- Two lifting shafts under a care bed must turn alike. Levers on each shaft, joined by a tie, see to that; this is one lever of a pair.
- Shaft: round tube, 48 mm outside, to which the lever is welded.
- Tie pin: 10 mm, parallel to the shaft and 120 mm from its axis. The tie's eye, 23.5 mm long, runs between the two levers of a pair.
- The shaft's axis is 208 mm above the floor, and the lever swings below it through 59 degrees.
- Worst load: the tie pulls with 8 kN, shared by the pair, at 57 degrees to the lever's length.
- The pins of a pair must line up after welding.
- Quantity: 1,200 a year.

Each lever takes 4 kN, of which 4 x sin 57 = 3.4 kN bends it. A flat plate in the plane of the pull is enough: 6 mm S355, laser cut.

The outline is a belt round two circles, of radius 34 at the shaft and 14 at the pin. It is therefore deepest where the moment is greatest. Just outside the shaft it is about 61 mm deep, and 3.4 kN x 96 mm / 3,700 mm³ gives about 88 MPa. The pin bears with 4,000 / (10 x 6) = 67 MPa.

The large hole is 48.3 mm, so the plate slides along the tube to its place before welding. Welding pulls the plates a little, so the 10.2 mm pin holes are finished in line afterwards. Cut at this final size, they would leave nothing to finish, so the laser cuts them at 9 mm and 0.6 mm is left all round. At its lowest the tip still clears the floor by 74 mm.

CAD program (CadQuery, mm):

```python
"""Tie crank."""

import math
import cadquery as cq

LINK_T = 6
PIN_PILOT = 9  # as laser cut; finished to 10.2 in line with its pair after welding
TORQUE_D = 48
TIE_CRANK = 120


def add2(a, b, k=1):
    return (a[0] + k * b[0], a[1] + k * b[1])


def polar(radius, angle):
    return (radius * math.cos(math.radians(angle)), radius * math.sin(math.radians(angle)))


length = TIE_CRANK
hub_r, pin_r = 34, 14
normal = math.degrees(math.acos((hub_r - pin_r) / length))

result = (
    cq.Workplane("XY")
    .moveTo(*polar(hub_r, normal))
    .threePointArc((-hub_r, 0), polar(hub_r, -normal))
    .lineTo(*add2((length, 0), polar(pin_r, -normal)))
    .threePointArc((length + pin_r, 0), add2((length, 0), polar(pin_r, normal)))
    .close()
    .moveTo(0, 0)
    .circle((TORQUE_D + 0.3) / 2)
    .moveTo(length, 0)
    .circle(PIN_PILOT / 2)
    .extrude(LINK_T / 2, both=True)
)
```
